Along the arm of a bag sealer a hand-drawn cutter needs a straight guide. Two M6 bolts hold this guide, at 0 and 636 mm; the line through them is the datum. Spacers of 10 mm diameter on the bolts enter it from the arm's side and bear on the inside of its back. Between them runs a plastic carriage: a wing 80 mm long, 19.1 mm high and 6.6 mm thick, its middle 1.25 mm above the datum, with a neck 10.6 mm high on the datum that reaches out toward the arm. The underside, 12.5 mm below the datum, must hold a soft silicone strip by a dovetail key, 3.3 mm wide at the neck, 5.3 mm at the head and 2.2 mm high. The strip presses up with 12 N over 536 mm and must stay nearly straight. The user may push the cutter with 60 N. The yearly number is 1,500.

A C-shaped channel guides the wing and lets the neck out, but no stock C has a dovetail groove. At 1,500 a year, 670 mm each, about a kilometre of section justifies its own die. It is extruded in aluminium 6063-T6, sawn and drilled for the bolts.

The outside is 10 x 25 mm. Inside, 7 x 19.5 mm gives the wing 0.2 mm of play on every side, and the 11 mm mouth gives the neck the same. Walls are 1.5 mm, except the foot: it is 4 mm, so that 1.8 mm remains above the 2.2 mm groove. The groove is 3 mm wide at its mouth and 5 mm at its head, 0.3 mm less than the key, so the strip is gripped.

On edge the section has about 7,100 mm⁴. Under the strip's 12 N, spread over the middle 536 mm, it bows 0.09 mm over 636 mm.

The model, in OpenSCAD:

```openscad
// Rail.

$fn = 96;

BOLT_HOLE = 6.4;
RAIL_X = [-25, 645];
RAIL_W = 10;
RAIL_H = 25;
RAIL_WALL = 1.5;
RAIL_MOUTH = 11;
RAIL_FOOT = 4;
RAIL_FILLET = 0.5;
RAIL_BOLTS = [0, 636];
KEY_NECK = 3;
KEY_W = 5;
KEY_H = 2.2;
eps = 0.01;

length = RAIL_X[1] - RAIL_X[0];

module cavity() {
    translate([0, (RAIL_FOOT - RAIL_WALL) / 2])
        square([RAIL_W - 2 * RAIL_WALL, RAIL_H - RAIL_WALL - RAIL_FOOT], center = true);
}

module mouth() {
    translate([-RAIL_W / 2, 0])
        square([RAIL_W, RAIL_MOUTH], center = true);
}

module dovetail() {
    translate([0, -RAIL_H / 2])
        polygon([
            [-KEY_NECK / 2, -eps],
            [KEY_NECK / 2, -eps],
            [KEY_NECK / 2, 0],
            [KEY_W / 2, KEY_H],
            [-KEY_W / 2, KEY_H],
            [-KEY_NECK / 2, 0]
        ]);
}

module bolts() {
    for (x = RAIL_BOLTS)
        translate([x, 0, 0])
            rotate([90, 0, 0])
                cylinder(d = BOLT_HOLE, h = 2 * RAIL_W, center = true);
}

module section() {
    difference() {
        offset(r = RAIL_FILLET)
            offset(delta = -RAIL_FILLET)
                square([RAIL_W, RAIL_H], center = true);
        cavity();
        mouth();
        dovetail();
    }
}

module rail() {
    difference() {
        translate([RAIL_X[0], 0, 0])
            rotate([90, 0, 90])
                linear_extrude(height = length)
                    section();
        bolts();
    }
}

rail();
```
